Design the part that closes the rear of a charging coupler. Depths are from the coupler's face, in mm.

- Body: M22 × 1 male thread from 32.2 to 36.8, hub end at 38. A 22 × 1.5 O-ring sits on the plain hub at 31.2. Two ribs end at 29.6 and can take an end stop.
- In front of 29.6 lie two springs and a lock ring, which must be kept in; the ring turns, has a 30.6 bore and ends at 33.8.
- Contact holder: 20.4 across, rear face at 40; it needs 0.2 of play.
- Contact tails run back to 48. The 14 cable's jacket starts at 72. The space between is filled with potting, poured from the rear.
- A soft shell is moulded round the outside from 35 on, and must not turn. Stay within 30 across there.

The cable may be pulled with 200 N. One per coupler, 20,000 a year.

Glass-filled flame-retardant PA6 keeps a moulded thread stiff near warm contacts. The core unscrews from the M22 × 1 thread; its teeth fill about half of the pitch cylinder, so a 200 N pull shears π × 21.35 × 4.6 / 2 = 154 mm², with 1.3 MPa.

A flange 30.2 across runs from 29.6 to 35. Its front face bottoms on the ribs and shuts in springs and ring. Inside it, a 24.4 bore squeezes the O-ring by 0.3, with an 18° lead-in so the cord isn't cut. A step at 40.2 keeps the holder in with its 0.2 play; only the flange bottoms.

Behind that the bore narrows to 14.6 at the rear end, 83, so the set potting is a plug that can't be pulled out. Two 3 mm ports beside the cable let potting in and air out. The outside tapers to the rear, with two ribs that keep the shell from turning.

The part in CadQuery (millimetres):

```python
"""Inner sleeve. The origin is the middle of the coupler's face; depths run toward -z."""

import math
import cadquery as cq

DRAFT = 0.6
SHUT_OFF = 5
CABLE_D, CABLE_PLAY = 14, 0.6
SPIGOT_LENGTH = 24
SEAL_W = 2
SHOULDER_T = 2
POCKET = 3.6
HUB_D = 22
BODY_LENGTH = 38
HUB_SEAL_AT = 31.2
HUB_SEAL_BORE = 24.4
HOLDER_T = 2
HOLDER_PLAY = 0.2
RING_BORE = 15.3
RING_BACK = 33.8
SHELL_FRONT = RING_BACK + 1.2  # the mould shuts on the sleeve in this gap behind the ring
LEAD_IN = 18
SLEEVE_LEAD = 1
SLEEVE_TAPER = 73
SLEEVE_END = 83
PORTS = [(0, 7.6), (0, -7.6)]
PORT_D = 3
POCKET_FRONT = SPIGOT_LENGTH + SHOULDER_T
POCKET_BACK = POCKET_FRONT + POCKET


def slope(length, angle=DRAFT):
    return length * math.tan(math.radians(angle))


def peg(places, d, root, tip):
    """Drafted round bosses, or the pins that form holes: d across at z = root, narrowing to z = tip."""
    length = abs(tip - root)
    cone = cq.Solid.makeCone(d / 2, d / 2 - slope(length), length, cq.Vector(0, 0, root), cq.Vector(0, 0, tip - root))
    return cq.Workplane("XY").pushPoints(places).eachpoint(lambda loc: cone.moved(loc))


def turned(profile):
    """A body of revolution about z from (radius, z) corners."""
    return cq.Workplane("XZ").polyline(profile).close().revolve(360, (0, 0, 0), (0, 1, 0))


def sleeve_outside():
    flange = RING_BORE - 0.2
    body = turned([(0, -POCKET_BACK), (flange, -POCKET_BACK), (flange - 0.05, -SHELL_FRONT), (13.2, -SHELL_FRONT), (12.4, -SLEEVE_TAPER), (8.8, -SLEEVE_END + 2), (8.7, -SLEEVE_END), (0, -SLEEVE_END)])
    return body.union(peg([(x * 12.4, 0) for x in (1, -1)], 3.6, -SHELL_FRONT, -68))  # ribs key the shell


def sleeve_bore():
    seat, neck = -BODY_LENGTH - HOLDER_T - HOLDER_PLAY, (CABLE_D + CABLE_PLAY) / 2  # only the flange bottoms
    seal, step = HUB_SEAL_BORE / 2, -HUB_SEAL_AT - SEAL_W / 2
    return turned([(0, -POCKET_BACK), (seal + slope(SLEEVE_LEAD, LEAD_IN), -POCKET_BACK), (seal, -POCKET_BACK - SLEEVE_LEAD), (seal, step), (HUB_D / 2, step),
                   (HUB_D / 2, -BODY_LENGTH - 0.6), (HUB_D / 2 - 0.55, -BODY_LENGTH - 0.6), (HUB_D / 2 - 0.6, seat),
                   (9.6, seat), (9.25, -SLEEVE_TAPER), (neck + slope(5, SHUT_OFF), -SLEEVE_END + 5), (neck, -SLEEVE_END), (0, -SLEEVE_END)])


def sleeve_ports():  # potting goes in beside the cable by one, and the air out by the other
    return peg(PORTS, PORT_D, -SLEEVE_END - 1, 1 - SLEEVE_TAPER)


result = sleeve_outside().cut(sleeve_bore()).cut(sleeve_ports())
```
